Inside an encoder, a glass disc must be kept clean, a circuit board carried above it, and a light source held over its tracks. One part should do all three; we need 10,000 a year.

Heights are from the base's face, and y points up from the axis. The board's underside is at 13 mm. Three M3 screws hold it, through your part into the base, on a 67 mm circle at 30, 150 and 270 degrees. The disc is 39 mm across, spinning between 5 and 6 mm. A fixed sensor board below it can reach 28.1 mm from the axis, depending on how it is set. The light source hangs from the board at y = -17.5 mm: a 4.7 mm can with a 5.5 mm rim, 0.5 mm thick, at the top. Ten pins at 1.27 mm pitch pass at y = -24.6 mm. Outside, a cable opening begins at 31.1 mm radius, at 110 degrees, and a wall stands at 37.5 mm. It gets warm and must not creep under the screws.

Three jobs in one shape call for injection moulding. The material is PBT with 30 % glass: it stays stiff when warm, so the board and the light keep their height.

The wall is a ring, 57 mm inside and 2 mm thick. It clears the sensor board by about 0.3 mm and ends 0.6 mm short of the cable opening. It is 13 mm high, which sets the board's level. Three bosses, 6.8 mm across, stand on the 67 mm circle and take the clamp straight from board to base. They clear the outer wall by 0.6 mm.

A shelf 3 mm thick and 19 mm wide reaches inward at the top, 4 mm above the disc. Its 4.8 mm hole guides the light source, and a 0.5 mm recess takes the rim, so the board lies flat. A slot lets the ten pins through. The ring's wall leans by 1 degree, the same way inside and out, so the thickness stays even and the core draws from below.

CAD program (CadQuery, mm):

```python
"""Dust ring. Closes the room round the code disc, carries the board and holds the emitter over the tracks."""

import math
import cadquery as cq

DRAFT = 1
TRACK_R = 17.5
EMITTER_D = 4.7
EMITTER_RIM_D = 5.5
EMITTER_RIM_T = 0.5
RING_ID, RING_WALL, RING_H, HOLDER_T, BOARD_CIRCLE, BOARD_ANGLE = 57, 2, 13, 3, 67, 30  # dust ring
HOLDER_W = 19
HEADER_PINS = 10
HEADER_PITCH = 1.27
HEADER_Y = -24.6


def tan(degrees):
    return math.tan(math.radians(degrees))


inner, outer, lean = RING_ID / 2, RING_ID / 2 + RING_WALL, RING_H * tan(DRAFT)
ring = (
    cq.Workplane("XZ")
    .polyline([(inner, 0), (outer, 0), (outer - lean, RING_H), (inner - lean, RING_H)])
    .close()
    .revolve(360, (0, 0, 0), (0, 1, 0))
)
board_points = cq.Workplane("XY").polarArray(BOARD_CIRCLE / 2, BOARD_ANGLE, 360, 3)
posts = board_points.circle(3.4).extrude(RING_H, taper=DRAFT)
webs = (
    cq.Workplane("XY")
    .polarArray(outer + 0.4, BOARD_ANGLE, 360, 3)
    .rect(3, 3)
    .extrude(RING_H, taper=DRAFT)
)
holes = (
    cq.Workplane("XY")
    .polarArray(BOARD_CIRCLE / 2, BOARD_ANGLE, 360, 3)
    .circle(1.6)
    .extrude(RING_H, taper=-DRAFT)
)
ring = ring.union(posts).union(webs).cut(holes)

holder_plane = cq.Workplane("XY", origin=(0, 0, RING_H - HOLDER_T))
header_slot = (
    cq.Workplane("XY", origin=(0, HEADER_Y, RING_H - HOLDER_T))
    .rect(HEADER_PINS * HEADER_PITCH + 1.5, 2.4)
    .extrude(HOLDER_T)
    .edges("|Z")
    .fillet(0.8)
)
holder = (
    cq.Workplane("XY", origin=(0, -(TRACK_R + inner) / 2 + 1.5, RING_H - HOLDER_T))
    .rect(HOLDER_W, inner - TRACK_R + 6)
    .extrude(HOLDER_T)
    .edges("|Z")
    .fillet(3)
    .intersect(holder_plane.circle(inner + 0.8).extrude(HOLDER_T))
    .cut(header_slot)  # the header's pins pass here
)

result = (
    ring.union(holder)
    .copyWorkplane(cq.Workplane("XY", origin=(0, -TRACK_R, RING_H)))
    .pushPoints([(0, 0)])
    .cboreHole(EMITTER_D + 0.1, EMITTER_RIM_D + 0.2, EMITTER_RIM_T, HOLDER_T)
)
```
